Design the outer body of a starter solenoid. It carries the magnet's flux from the rear core to a 24.4 mm plunger in front, and it is the ground return. Positions are behind the front mounting face.

- Bracket: two M6 screws at 38 mm centres, entering 7 mm at most; opening 28 mm.
- Guide sleeve for the plunger: 25.4 mm outside, from 0.7 mm in front of the face to 46 mm behind. It must sit tight.
- Coil: 44.4 mm across, from 7.6 to 46.5 mm. A spring washer, 31.6 mm across and 1.6 mm high, pushes it rearward.
- Core flange: 49.65 mm across, from 46.5 to 51 mm, tight enough to conduct 9 A.
- Cap flange: 49.6 mm across, from 51 to 56 mm, rear edge R2.3, with round notches, R2.5 and 0.9 mm deep, from the rear to 51.8 mm, at 0° and ±90° from one screw. It must stay on and not turn under 8 N m.

Room: 58 mm diameter. Splash and road salt reach it. 200,000 a year.

The case must conduct flux, hold three fits in line and close over the cap. At this volume a cold-extruded cup of C10C steel, bored in one chucking and zinc plated, does all three.

- **Wall:** 52 mm outside and 45 mm inside give 533 mm² of steel, more than the plunger's 468 mm².
- **Front wall:** 6 mm puts its inner face where the spring washer needs it and gives six pitches of M6 thread. A screw 7 mm deep still clears the coil by 0.6 mm.
- **Collar:** 27 mm across and 1.5 mm high, it lengthens the sleeve's seat and holds the ledge that stops the sleeve. Its 24.8 mm mouth clears the plunger.
- **Press fits:** both seats are 0.05 mm under their parts, with 1 mm lead-ins. The core stops on a step 2.3 mm wide.
- **Rim:** thinned to 1 mm, it rolls over the cap's edge. Three stakes, 1.1 mm deep, enter the notches and take the torque.

The part in FreeCAD (millimetres):

```python
"""Case. With straight_rim (its length), the case as it is before the rim is rolled and staked.

The axis is z, which points to the front; the mounting face is at z = 57.
"""

import FreeCAD as App
import Part
from FreeCAD import Vector
from math import cos, radians, sin, sqrt, tan

CASE_D, CASE_L, CASE_EDGE = 52, 57, 1
COLLAR_D, COLLAR_H = 27, 1.5
CASE_BORE, FRONT_WALL = 45, 6
RIM_T, RIM_R, RIM_ANGLE = 1, 3.5, 72  # thin rim, rolled over the cap
DENT_R, DENT_DEPTH, DENT_Z = 1.5, 1.1, 3.3  # the rim is staked into three notches in the cap, against the terminals' torque
SEAT_D, CORE_SEAT, STEP_Z = CASE_D - 2 * RIM_T, 49.6, 10.5  # seats of cap and core
PRESS_FIT, ENTRY_W, ENTRY_L = 0.05, 0.3, 1  # core and sleeve are pressed in, each past a lead-in
CORNER = 0.4  # left by the dies and by the turning tools
FLOOR_Z = CASE_L - FRONT_WALL
MOUNT_D, MOUNT_PCD = 6, 38  # ISO M6 threads for the starter's screws, which may enter 7 deep
SLEEVE_D = 25.4
SLEEVE_L = 46.7
SLEEVE_SEAT, SLEEVE_Z = SLEEVE_D - PRESS_FIT, STEP_Z + 0.5
MOUTH_D, LEDGE_Z = 24.8, SLEEVE_Z + SLEEVE_L  # the sleeve stops at a ledge in the collar
CORE_T = 4.5
CORE_Z = STEP_Z - CORE_T
DRAFT = 1
SLOPE = tan(radians(DRAFT))


def revolved(wire):
    """The solid that this closed section in the xz plane sweeps around the z axis."""
    return Part.Face(wire).revolve(Vector(0, 0, 0), Vector(0, 0, 1), 360)


def corner(solid, x, z):
    """Finds the circular edge through this point of the section."""
    return next(
        edge for edge in solid.Edges
        if isinstance(edge.Curve, Part.Circle)
        and abs(edge.Curve.Radius - x) < 1e-5
        and abs(edge.Curve.Center.z - z) < 1e-5
    )


def rim_point(radius, angle):
    """A point of the rolled rim's section, at this angle below the start of the bend."""
    return Vector(CASE_D / 2 - RIM_R + radius * cos(radians(angle)), 0, RIM_R - radius * sin(radians(angle)))


def dents(radius):
    """Three round-ended beads along the rim, at 0 and ±90 degrees from one screw."""
    top, side = Vector(0, 0, DENT_Z + radius), Vector(radius, 0, DENT_Z)
    outline = Part.makePolygon([top, Vector(0, 0, 0), Vector(radius + DENT_Z * SLOPE, 0, 0), side])
    dome = Part.Arc(side, Vector(radius / sqrt(2), 0, DENT_Z + radius / sqrt(2)), top).toShape()
    bead = revolved(Part.Wire(outline.Edges + [dome]))
    distance = CASE_D / 2 + DENT_R - DENT_DEPTH
    return Part.makeCompound([
        bead.translated(Vector(x, y, 0))
        for x, y in [(0, -distance), (distance, 0), (0, distance)]
    ])


straight_rim = None

r, end = CASE_D / 2, CASE_L + COLLAR_H
section = Part.makePolygon([
    Vector(x, 0, z) for x, z in [
        (r, RIM_R), (r, CASE_L), (COLLAR_D / 2, CASE_L), (COLLAR_D / 2, end), (MOUTH_D / 2, end),
        (MOUTH_D / 2, LEDGE_Z), (SLEEVE_SEAT / 2, LEDGE_Z), (SLEEVE_SEAT / 2, FLOOR_Z + ENTRY_L),
        (SLEEVE_SEAT / 2 + ENTRY_W, FLOOR_Z), (CASE_BORE / 2, FLOOR_Z), (CASE_BORE / 2, STEP_Z), (CORE_SEAT / 2, STEP_Z),
        (CORE_SEAT / 2, CORE_Z + ENTRY_L), (SEAT_D / 2, CORE_Z), (SEAT_D / 2, RIM_R), (r, RIM_R),
    ]
])
case = revolved(section)
case = case.makeFillet(CASE_EDGE, [corner(case, r, CASE_L)])
case = case.makeFillet(CORNER, [
    corner(case, CASE_BORE / 2, FLOOR_Z), corner(case, CORE_SEAT / 2, STEP_Z),
    corner(case, COLLAR_D / 2, CASE_L), corner(case, COLLAR_D / 2, end),
])

if straight_rim:
    rim = Part.makePolygon([
        Vector(r - RIM_T, 0, RIM_R - straight_rim), Vector(r, 0, RIM_R - straight_rim),
        Vector(r, 0, RIM_R), Vector(r - RIM_T, 0, RIM_R), Vector(r - RIM_T, 0, RIM_R - straight_rim),
    ])
else:
    inner = RIM_R - RIM_T
    rim = Part.Wire([
        Part.Arc(rim_point(RIM_R, 0), rim_point(RIM_R, RIM_ANGLE / 2), rim_point(RIM_R, RIM_ANGLE)).toShape(),
        Part.LineSegment(rim_point(RIM_R, RIM_ANGLE), rim_point(inner, RIM_ANGLE)).toShape(),
        Part.Arc(rim_point(inner, RIM_ANGLE), rim_point(inner, RIM_ANGLE / 2), rim_point(inner, 0)).toShape(),
        Part.LineSegment(rim_point(inner, 0), rim_point(RIM_R, 0)).toShape(),
    ])
case = case.fuse(revolved(rim))

if not straight_rim:
    middle = Part.makeCylinder(r - RIM_T / 2, STEP_Z, Vector(0, 0, RIM_T / 2))
    bottom = min(middle.Edges, key=lambda edge: edge.CenterOfMass.z)
    middle = middle.makeFillet(RIM_R - RIM_T / 2, [bottom])
    case = case.fuse(middle.common(dents(DENT_R + RIM_T))).cut(dents(DENT_R))

for x in (MOUNT_PCD / 2, -MOUNT_PCD / 2):
    depth = FRONT_WALL + 1
    case = case.cut(Part.makeCylinder(MOUNT_D / 2, depth, Vector(x, 0, CASE_L - depth)))

result = case.removeSplitter()
Part.show(result)
```
